In the 10 kV switch room of a packaged substation, crews stand and walk on this floor beside the cubicles; allow 3 kN/m² for people and tools. It fills the 2355 mm between two long sills, level with their tops, and runs from the inner face of the end sill over three joists 60 mm wide, whose middles lie 625, 1280 and 2085 mm from that face and whose height can be set to suit; the next room's floor starts on the middle of the third joist, under a partition. Insulation boards lie beneath it, no cable passes through it, and 40 are needed a year.

The widest clear span sets the thickness. Between the second and third joists it is 805 - 60 = 745 mm, and a strip of floor that merely rests on them carries 0.003 x 745² / 8 = 208 N·mm per millimetre of width.

In 4 mm S235 plate that is 208 / 2.67 = 78 MPa against a yield of 235 MPa. A 2 mm sheet would reach 312 MPa and stay bent.

The floor is two flat rectangles of 2355 x 1278 and 2355 x 803 mm, laser-cut and welded to the joists. In one piece of 2355 x 2085 mm its shorter side is 85 mm over the 2000 mm of the widest common sheet and laser table, so it is split along the middle of the second joist. A gap of 4 mm there lets one weld join both pieces to each other and to the joist; it is ground flush, and drawn with them as one solid. Each piece has 28 mm of bearing there, and the sum above still holds, as it counts on no continuity over the joists. The floor's edge at the end sill must be welded to that sill too, because the nearest joist ends 595 mm from it. It ends on the middle of the third joist, which leaves 30 mm of bearing for it and as much for the next floor. With no cables here it has no openings, and it is painted with the welded frame.

CAD program (FreeCAD, mm):

```python
"""Front floor: two plates and the weld between them. The origin is the middle of its underside; the end sill lies toward -y."""

import FreeCAD as App
import Part
from FreeCAD import Vector

WIDTH = 2640
LENGTH = 7300
JOINT = 10  # gap between the modules
RAIL, BEAM = 140, 180  # the two sides of the frame's sections
FLOOR_T = 4
SEAM = 4  # gap between the two plates, filled by their weld to the second joist
X_IN, X_OUT, Y_END = JOINT / 2 + RAIL, WIDTH - RAIL, LENGTH / 2 - BEAM
FLOOR_W = X_OUT - X_IN
GATE_Y = -375
GAUGE = 820  # transformer rails
TRACK_Y = [GATE_Y - GAUGE / 2, GATE_Y + GAUGE / 2]
FRONT_JOISTS = [TRACK_Y[0] - y for y in (600, 1405, 2060)]  # under the partition, in line with the front plinth of the cubicles beside this floor, and under the aisle
MV_WALL = FRONT_JOISTS[0]  # middle of the partition

y0 = -Y_END
y1 = MV_WALL
t = FLOOR_T

seam = FRONT_JOISTS[1] - (y0 + y1) / 2  # middle of the second joist, from the middle of the floor

edges = [-(y1 - y0) / 2, seam - SEAM / 2, seam + SEAM / 2, (y1 - y0) / 2]

wide, weld, narrow = [Part.makeBox(FLOOR_W, b - a, t, Vector(-FLOOR_W / 2, a, 0)) for a, b in zip(edges, edges[1:])]
result = wide.fuse(weld).fuse(narrow)
Part.show(result)
```
